Inert gas leaves a furnace chamber through a water-cooled collar and is throttled by a needle valve outside the casing. This part joins the two. Distances are from the chamber's axis, heights from the port's centre.

- Collar: stainless steel 304, 142 mm in radius. Its port points left and 35° toward the front, with a socket of 6.1 mm bore, 12 mm deep.
- Valve: its axis is 418 mm to the left and 100 mm to the front. A compression fitting for 6 mm tube faces up, with its mouth 18 mm below the port and its stop 30 mm below.
- A clamp 10 mm thick, centred 363 mm to the left, grips a 6 mm tube that runs straight to the left, 100 mm in front of the axis.
- The casing's left wall, 240 mm out, is fitted over this part, before the clamp and the valve. Its slot is 8 mm wide and reaches from 33 mm below the port to 5 mm above it.
- Hold 1 Pa without leaking, and 0.02 MPa above the room. Flow is up to 5 l/min.
- Make 50 a year.

The path is fixed at both ends and has to be vacuum-tight, so I make it from one length of tube with no joint on the way. Stainless steel 304 can be TIG-welded to the collar, and the valve's ferrule can grip it.

The tube is 6 mm outside and 4 mm inside. At 5 l/min the gas moves at 83 cm³/s / 0.126 cm² = 6.6 m/s, which is slow enough for a short line.

There are two bends, both of 15 mm radius. The first turns 35° in the level plane, from the collar's radial port to the straight run through wall and clamp. The second turns 90° down into the valve. It ends 15 mm below the port's centre, 3 mm above the fitting's mouth, so the fitting grips only straight tube. A radius over 18 mm would carry the bend into the nut.

The down-turned end spans from 30 mm below the port's centre to 3 mm above it. The casing wall's slot therefore passes over it after the tube has been welded in.

The model, in CadQuery:

```python
"""Gas outlet tube."""

from math import cos, radians, sin, tan
import cadquery as cq

COLLAR_R = 142
PORT_Z = 1240
GAS_OD, GAS_ID, GAS_BEND = 6, 4, 15  # metric tube between collar and valves
OUTLET_Y, OUTLET_ANGLE, OUTLET_VALVE_X, OUTLET_VALVE_Z = -100, 215, -418, 1198
GAS_SOCKET = 12  # from a needle valve's middle to the end of its tube


def polar(r, angle):
    return (r * cos(radians(angle)), r * sin(radians(angle)))


def bent_tube(points, outer, inner, radius):
    points = [cq.Vector(*point) for point in points]
    path = cq.Wire.makePolygon(points).fillet(radius)
    section = cq.Plane(origin=points[0], normal=points[1] - points[0])
    return cq.Workplane(section).circle(outer / 2).circle(inner / 2).sweep(path)


def gas_line(angle, y, *rest):
    """Corners, outside, bore and bend radius of a tube that leaves the collar radially and turns toward -x at y."""
    return [(*polar(COLLAR_R - GAS_SOCKET, angle), 0), (y / tan(radians(angle)), y, 0), *rest], GAS_OD, GAS_ID, GAS_BEND


OUTLET_LINE = gas_line(OUTLET_ANGLE, OUTLET_Y, (OUTLET_VALVE_X, OUTLET_Y, 0), (OUTLET_VALVE_X, OUTLET_Y, OUTLET_VALVE_Z + GAS_SOCKET - PORT_Z))

result = bent_tube(*OUTLET_LINE)
```
